A 1 in pipe runs level along the front of a plastic tank, and the plant hangs it in clamps made for 1-5/8 in strut channel with 3/8 in channel nuts. Design the support that takes those clamps; there are three on each tank, 60 a year. The pipe's height is settled on site, so allow at least 200 mm of adjustment with a clamp up to 80 mm high.

Each support is screwed to a flat PP pad, 317.5 mm high and 44.45 mm wide, with two tapped M8 holes on its upright centreline, 228.6 mm apart and centred. The screws have 13 mm heads and 16 mm washers and are driven from the front. Between 15 and 60 °C the pad's holes move apart over 1 mm more than steel does. The load is up to 300 N downward at the pipe. Splashes of dilute acid and caustic reach it.

The clamps fix the section, so I use stock channel, 41.3 mm square and 2.7 mm thick, with a 22.2 mm slot and turned-in lips. Rolling a special section for 60 pieces a year makes no sense.

It stands upright with its slot outward, so a clamp can slide to any height. Sawn to 304.8 mm, it leaves 225 mm of travel for an 80 mm clamp and stays within the pad.

Two holes in the back, 228.6 mm apart, take the screws. Their heads and 16 mm washers pass through the slot, and a key reaches them the same way. The holes are 10 mm for M8 screws: this gives 1 mm of play each way, so the pad can grow without loading the screws sideways.

Mild steel is ample for 300 N, but splashes would rust it. It is powder coated after sawing and drilling, so that the cut ends and holes are covered.

The part in CadQuery (millimetres):

```python
"""Strut, lying on its back: +y is up on the tank, and the slot faces +z."""

import cadquery as cq

IN = 25.4
STRUT, STRUT_T, STRUT_SLOT, STRUT_LIP, STRUT_R = 41.3, 2.7, 22.2, 7.1, 4
STRUT_L = 12 * IN
SCREW_SPAN = 9 * IN
STRUT_HOLE = 10  # coarse clearance, since the pad grows 1.3 more than the strut when warm
SCREW_Y = (-SCREW_SPAN / 2, SCREW_SPAN / 2)

outer, inner, slot = STRUT / 2, STRUT / 2 - STRUT_T, STRUT_SLOT / 2
strut = (
    cq.Workplane("XZ")
    .polyline([(0, 0), (outer, 0), (outer, STRUT), (slot, STRUT), (slot, STRUT - STRUT_LIP),
               (slot + STRUT_T, STRUT - STRUT_LIP), (slot + STRUT_T, STRUT - STRUT_T), (inner, STRUT - STRUT_T),
               (inner, STRUT_T), (0, STRUT_T)])
    .close()
    .extrude(STRUT_L / 2, both=True)
)
for x, z, radius in ((outer, 0, STRUT_R), (outer, STRUT, STRUT_R), (slot, STRUT, STRUT_R),
                     (inner, STRUT_T, STRUT_R - STRUT_T), (inner, STRUT - STRUT_T, STRUT_R - STRUT_T),
                     (slot + STRUT_T, STRUT - STRUT_T, STRUT_R - STRUT_T)):
    strut = strut.edges(cq.selectors.NearestToPointSelector((x, 0, z))).fillet(radius)
strut = strut.mirror("YZ", union=True)

holes = (
    cq.Workplane("XY")
    .pushPoints([(0, y) for y in SCREW_Y])
    .circle(STRUT_HOLE / 2)
    .extrude(STRUT_T)
)

result = strut.cut(holes)
```
